A servo motor's encoder needs a splash-tight cover at the rear, from which the feedback lead also leaves. Take the joint face on the rear shield as datum. The shield offers a register 66.96 mm across and 5 mm long with an O-ring, and M3 threads on the left, bottom and right sides, each 35.5 mm out and 22 mm aside. The encoder is 35 mm across and reaches 25.5 mm back; its wiring loops out to 30 mm radius and 33 mm back. On top sits a cable block, 30 mm long and 32 mm wide, starting 11 mm back. It needs a flat seat about 37 mm above the axis, a 10.5 mm wire hole 31 mm back, and two M3 threads 28.5 mm back and 11.5 mm to each side, for screws that reach 4 mm in. There is room for 59 mm of length. The yearly need is 10,000.

A deep cup with a flange and a flat pad suits die casting in A380. The cup is 40 mm deep, 71.5 mm across at its root and tapers by 1° outside and 2° inside, so it leaves the die. Its end wall is 2.5 mm thick, and the wiring loop keeps about 2 mm of room at the side and more behind.

Apart from the drilled holes, only surfaces that seal or locate are machined. The mouth is bored to 67 H7 for the register, with a lead-in chamfer for the O-ring. The pad, 36 mm wide, is milled flat at 37 mm above the axis.

The pad takes up the top of the 4 mm flange, so three screws hold the cover, one on each remaining side. The cable block's M3 holes are blind, 5.6 mm deep, and leave about 1 mm of metal below them. Water that gets past a screw head therefore stops there.

The model, in CadQuery:

```python
"""Encoder cover."""

import cadquery as cq
from math import cos, radians, sin, tan

FRAME = 80
HALF = FRAME / 2
FRONT_L, HOUSING_L, REAR_L, COVER_L = 19.5, 82.5, 19, 40
REAR_AT = FRONT_L + HOUSING_L
COVER_AT = REAR_AT + REAR_L
TIE_ASIDE = 22
TIE_OUT = 35.5
DRAFT, CORE_DRAFT, STOCK = 1, 2, 0.5  # die castings: outside, on cores, and on faces that are machined
LEAD, ROOT_R, BLEND_R = 0.5, 0.6, 0.5  # lead-in chamfers, fillets at the roots of ribs and bosses, and blends on cast edges
SPIGOT_L = 5
EDGE_R = 0.8
REGISTER_D = 67
COVER_D, COVER_WALL, COVER_FLANGE_T = 71.5, 2.5, 4
COVER_SIDE_W, COVER_TOP_W, COVER_HOLLOW_R, COVER_R = 50.5, 47.5, 9, 1.5
PAD_W, PAD_OUT, PAD_R = 36, 37, 2
M3_HOLE = 3.4
FEEDBACK_BLOCK_AT = 132
BLOCK_SCREW_X = 17.5
BLOCK_SCREW_Y = 11.5
BLOCK_THREAD_L, BLOCK_DRILLED = 4.8, 5.6  # blind, so that no water passes
WIRE_HOLE_X, WIRE_HOLE_D = 20, 10.5


def turned(point, angle):
    (x, y), c, s = point, cos(radians(angle)), sin(radians(angle))
    return x * c - y * s, x * s + y * c


def lean(depth, angle=CORE_DRAFT):
    return depth * tan(radians(angle))


FREE_BOSSES = [turned((TIE_ASIDE, TIE_OUT), a) for a in (0, 90, 180, 270)]
COVER_SCREWS = FREE_BOSSES[1:]  # the top of the cover's flange is flush with its pad, and has none


def revolved(points):
    """A half section through (radius, z) points, revolved about Z."""
    return cq.Workplane("XZ").polyline(points).close().revolve()


PAD_TOP = PAD_OUT + STOCK + lean(COVER_L, DRAFT)  # as cast, at the flange


def cover_cup():
    """The cover's cup, solid, with the pad for the feedback block."""
    r = COVER_D / 2
    pad = (
        cq.Workplane(origin=(0, PAD_TOP - 6, -STOCK))
        .placeSketch(cq.Sketch().rect(PAD_W + 2 * lean(COVER_L / 2, DRAFT), 12).vertices().fillet(PAD_R))
        .extrude(COVER_L + STOCK, taper=DRAFT)
    )
    # the two long edges where the sides of the pad meet the cup
    pad_roots = cq.selectors.BoxSelector((-PAD_W / 2 - 2, 29, 15), (PAD_W / 2 + 2, 33, 25))
    return (
        revolved([(0, 0), (r, 0), (r - lean(COVER_L, DRAFT), COVER_L), (0, COVER_L)])
        .union(pad)
        .edges(pad_roots).fillet(2 * BLEND_R)
        .faces(">Z").edges().fillet(EDGE_R)
    )


def cover_casting():
    """The encoder cover as it leaves the die."""
    a, w, t = HALF - lean(REAR_L, DRAFT), COVER_SIDE_W / 2, COVER_TOP_W / 2
    right = [(w, -a), (w, -w), (a, -w), (a, w), (t, w), (t, PAD_TOP)]
    outline = right + [(-x, y) for x, y in right[::-1]]
    r, mouth, roof = COVER_D / 2, REGISTER_D / 2 - STOCK, COVER_L - COVER_WALL

    flange = (
        cq.Sketch()
        .polygon([*outline, outline[0]])
        .vertices("<X or >X or <Y or >Y").fillet(COVER_R)
        .reset()
        .vertices(cq.selectors.BoxSelector((-w - 1, -w - 1, -1), (w + 1, w + 1, 1))).fillet(COVER_HOLLOW_R)
        .reset()
    )
    hollow = (
        revolved([(0, -STOCK), (mouth, -STOCK), (mouth - lean(roof), roof), (0, roof)])
        .faces(">Z").edges().fillet(1)
    )
    return (
        cq.Workplane(origin=(0, 0, -STOCK))
        .placeSketch(flange)
        .extrude(COVER_FLANGE_T + STOCK, taper=DRAFT)
        .faces(">Z").edges().fillet(BLEND_R)
        .union(revolved([(0, 0), (r, 0), (r - lean(2 * COVER_FLANGE_T, DRAFT), 2 * COVER_FLANGE_T), (0, 2 * COVER_FLANGE_T)]))
        .edges("%CIRCLE")
        .filter(lambda e: e.radius() > 30 and e.Center().z < COVER_FLANGE_T + 1)
        .fillet(ROOT_R)
        .union(cover_cup())
        .cut(hollow)
    )


COVER_SEAT = [(REGISTER_D / 2 + LEAD, 0), (REGISTER_D / 2, LEAD), (REGISTER_D / 2, SPIGOT_L + 1), (REGISTER_D / 2 - 1, SPIGOT_L + 2)]
BLOCK_SCREWS = [(BLOCK_SCREW_X, BLOCK_SCREW_Y), (BLOCK_SCREW_X, -BLOCK_SCREW_Y)]

result = (
    cover_casting()
    .cut(revolved([(FRAME, 0), *COVER_SEAT, (0, COVER_SEAT[-1][1]), (0, -5), (FRAME, -5)]))
    .cut(cq.Workplane(origin=(0, PAD_OUT + 5, 0)).box(FRAME, 10, 3 * COVER_L))
    # the wire hole and the two M3 holes for a cable block, down from its seat
    .copyWorkplane(cq.Workplane("ZX", origin=(0, PAD_OUT, FEEDBACK_BLOCK_AT - COVER_AT)))
    .pushPoints([(WIRE_HOLE_X, 0)]).cskHole(WIRE_HOLE_D, WIRE_HOLE_D + 0.6, 90, 8)
    .pushPoints(BLOCK_SCREWS).hole(3, BLOCK_THREAD_L)
    .pushPoints(BLOCK_SCREWS).hole(2.5, BLOCK_DRILLED)
    .copyWorkplane(cq.Workplane("XY"))
    .pushPoints(COVER_SCREWS).circle(M3_HOLE / 2).cutThruAll()
)
```
